Joiners drop their tools, and the end of a wooden handle suffers first. Design a guard for the two broad faces at the butt of a sliding bevel's handle, one guard per face, so 40,000 a year for 20,000 tools.

Measure from the butt end. The handle is 25 mm wide and 16 mm thick, with a square end. A finger recess in each face starts 32 mm from the end, so the guard has to stop before it. A slit in the middle of the thickness, 1.4 mm wide, comes to within 18.5 mm of the end; keep at least 5 mm of wood between it and the guard.

The outer face must be flush with the wood, because the tool lies flat on its back. The two long edges of the handle are straight references and must stay unbroken. There is no working load, only knocks, damp and sweat.

With only knocks to take, a plain flat plate is enough: 17 × 25 mm, from 1.5 mm stainless 304 strip. It spans the full width and stops 15 mm short of the finger recess. It also ends 1.5 mm short of the slit. Set 1.6 mm deep, with 0.1 mm of epoxy beneath it, it leaves 5.7 mm of wood above the level of the slit.

There are no holes. Bonding over the whole back face holds the plate, and no rivet heads have to be brought flush.

The plate is blanked in a die, with 0.8 mm corner radii that are kind to the tool. The three edges on the outside of the handle are cut 0.1 mm over. After bonding they are belt-ground with the wood, which keeps the reference edges straight across the joint.

The model, in CadQuery:

```python
"""Butt plate."""

import cadquery as cq

STOCK_W = 25
PLATE_T, PLATE_CORNER = 1.5, 0.8
BUTT_PLATE_L = 17

result = (
    cq.Workplane("XY")
    .rect(BUTT_PLATE_L, STOCK_W)
    .extrude(PLATE_T)
    .edges("|Z")
    .fillet(PLATE_CORNER)
)
```
